Each drive wheel of a floor robot needs a rigid centre that takes torque from the axle to a soft tyre, 68 mm across and 16 wide. Measured from the wheel's inboard face, the steel axle enters from outboard; its hexagon, 5 mm across flats, runs from 11.6 down to 4 mm, where its end is tapped M3. A fixed bearing boss, 13.6 mm across, reaches in from outboard to 11.6 mm, and the gear case's plate stands at 17. Inboard, nothing may stand proud of the face. The wheel turns at 84 rpm both ways on household floors, some of them wet, carries up to 15.5 N and transmits 0.6 N m at its peak. With two on each robot, 120,000 are needed a year.

The bearing boss has to reach inside the wheel, so the hub is a dish open to the outboard side: a 1.8 mm web, a rim 60 mm across and about 1.9 thick, and a central boss that ends at 11.4 mm. Six ribs, 1.2 mm thick, tie boss and rim.

ABS is enough for the hexagon. With 6.4 mm of full engagement and half flats of 1.44 mm, 600 / (2 × 1.44² × 6.4) = 23 MPa, against a yield near 40. The socket opens slightly toward its mouth for the mould and ends in a lead-in. An M3 screw holds the hub on; its head sinks 2.4 mm into the inboard face and leaves a 1.6 mm floor.

The tyre is moulded over the rim. Twenty-four lugs, 1.2 mm high at mid-width, key it against turning and against creeping sideways. The rim tapers both ways from there, so the mould parts at the lugs.

The model, in CadQuery:

```python
"""Wheel hub."""

import math
import cadquery as cq

DRAFT = 0.6
TYRE_W = 16
BLOCKS = 24
HUB_D, LUG, HUB_BOSS, HUB_SINK, HUB_FLOOR = 60, (1.2, 4, 3), 11.4, 2.4, 4  # the lugs key the tyre
HUB_HEX = 5


def level(z):
    return cq.Workplane("XY", origin=(0, 0, z))


def make_wheel_hub():
    middle, (high, wide, long) = TYRE_W / 2, LUG
    hub = level(middle).circle(HUB_D / 2).extrude(-middle, taper=1.2)
    hub = hub.union(level(middle).circle(HUB_D / 2).extrude(TYRE_W - middle, taper=1.2))
    hub = hub.union(
        level(middle - long / 2).polarArray(HUB_D / 2, 0, 360, BLOCKS).rect(2 * high, wide).extrude(long)
    )
    hub = hub.cut(level(TYRE_W).circle((HUB_D - 3.8) / 2).extrude(1.8 - TYRE_W, taper=DRAFT))
    hub = hub.union(level(1).circle(10.4 / 2).extrude(HUB_BOSS - 1, taper=DRAFT))

    # six ribs from the boss to the rim
    inner, outer = 4, HUB_D / 2 - 1.5
    hub = hub.union(
        level(1)
        .polarArray((inner + outer) / 2, 0, 360, 6)
        .rect(outer - inner, 1.2)
        .extrude(8, taper=DRAFT)
    )

    # hexagon socket, HUB_HEX + 0.02 across at the floor and wider at the mouth
    depth = HUB_BOSS - HUB_FLOOR
    mouth = HUB_HEX + 0.02 + 2 * depth * math.tan(math.radians(0.5))
    hub = hub.cut(level(HUB_BOSS).polygon(6, 2 * mouth / math.sqrt(3)).extrude(-depth, taper=0.5))
    lead_in = (
        cq.Workplane("XZ")
        .polyline([
            (0, HUB_BOSS),
            (HUB_HEX / 2 + 0.9, HUB_BOSS),
            (HUB_HEX / 2 - 0.1, HUB_BOSS - 1),
            (0, HUB_BOSS - 1),
        ])
        .close()
        .revolve(360, (0, 0), (0, 1))
    )  # lead-in
    hub = hub.cut(lead_in)

    hub = hub.cut(level(0).circle(6.4 / 2).extrude(HUB_SINK))
    hub = hub.cut(level(0).circle(3.2 / 2).extrude(HUB_FLOOR))
    return hub


result = make_wheel_hub()
```
